A gripping module in a pipe crawler needs its actuator. It stands on the axis between two plates of a folding cage. Its pull keeps six feet on the pipe wall; when it lengthens, they let go.

The pipe holds the contacts on its two end faces 7.05 mm apart, and that must stretch the roll by 0.05 mm. Each contact is 3.6 mm across, one live and one earthed. A sealing ring of 5.8 mm outside diameter surrounds each end, and the roll must stand inside it.

The cage's hinges add 0.3 N/mm and have already shortened the roll by 0.035 mm out of the pipe. To free the feet, the roll must lengthen by more than 0.085 mm from there, at no more than 2,000 V. Dry room air; 40 a year.

The stroke is tiny but the force isn't, so this is a short roll of a stiff silicone grade. Ten 0.05 mm layers are laid up through a mask, cut and wound.

Seven half turns on a 1 mm pin come to 5.06 mm across, which leaves about 0.37 mm for sealant inside the 5.8 mm ring. The strip is cut 7 mm wide, and the pipe stretches the roll to 7.05 mm, the length shown.

Electrodes on both outer faces, under thin skins, make all ten layers work. With 0.4 mm margins the force at 2,000 V is 39.7 kPa / 2 × 0.5 × 32.5 × 6.2 / 7 = 0.286 N. Against an estimated 2 N/mm of its own and the cage's 0.3, that gives 0.286 / 2.3 = 0.124 mm, so about 0.04 mm is left after release. The stiffness needs measuring on the first rolls.

The pin leaves an open core. The live contact, a conductive adhesive, could run in there, where only a 0.005 mm skin covers the outer electrode, which is earthed; at 2,000 V that is 400 V/µm, and the skin breaks down. So before the contacts go on, each end of the core is plugged with soft insulating silicone, flush with the face and 1 mm deep. That keeps the live contact the full 0.4 mm margin from the earthed electrodes, at 5 V/µm. Even plugs as stiff as the strip would add only 2% to the roll's stiffness.

The model, in CadQuery:

```python
"""Anchor roll. As the pipe stretches it; it is cut to its free length."""

import cadquery as cq

PRESTRETCH = 0.05  # of an anchor roll as the pipe presses the feet in
LAYERS, LAYER_T = 10, 0.05
SHEET_T = LAYERS * LAYER_T
WIND_PIN_D, TURN_GAP = 1, 0.01
WIND_STEP = (SHEET_T + TURN_GAP) / 2
ANCHOR_ROLL_L, ANCHOR_HALF_TURNS = 7, 7  # which make it 5 across
FITTED_L = ANCHOR_ROLL_L + PRESTRETCH
PLUG_L = 1  # of soft insulating silicone in each end of the core, which keeps the live contact out


def turn_radii(half_turns):
    """Inside each half turn of a roll, from the outermost in to the winding pin."""
    return [WIND_PIN_D / 2 + k * WIND_STEP for k in reversed(range(half_turns))]


def half_turn(k, radius):
    """The half turns lie about two centres in turn; the first is the upper one, on the roll's axis."""
    x, side = (-WIND_STEP, -1) if k % 2 else (0, 1)
    return (x + side * radius, 0), (x, side * radius), (x - side * radius, 0)  # start, middle, end


def winding(half_turns):
    """The strip's edge as wound. Its outer end leaves a seam along the roll."""
    inside, outside = ([half_turn(k, r + depth) for k, r in enumerate(turn_radii(half_turns))] for depth in (0, SHEET_T))
    section = cq.Workplane("XY").moveTo(*inside[0][0])
    for _, middle, end in inside:
        section = section.threePointArc(middle, end)
    section = section.lineTo(*outside[-1][2])
    for start, middle, _ in reversed(outside):
        section = section.threePointArc(middle, start)
    return section.close()


def core_outline(half_turns):
    """What the winding pin leaves open, inside the two innermost half turns."""
    lower, upper = [half_turn(k, r) for k, r in enumerate(turn_radii(half_turns))][-2:]
    return (
        cq.Workplane("XY")
        .moveTo(*lower[0])
        .threePointArc(*lower[1:])
        .threePointArc(*upper[1:])
        .close()
    )


roll = winding(ANCHOR_HALF_TURNS).extrude(FITTED_L / 2, both=True)
# Plugs, flush with the faces
plug = core_outline(ANCHOR_HALF_TURNS).extrude(PLUG_L / 2, both=True)
for side in (1, -1):
    roll = roll.union(plug.translate((0, 0, side * (FITTED_L - PLUG_L) / 2)))

result = roll
```
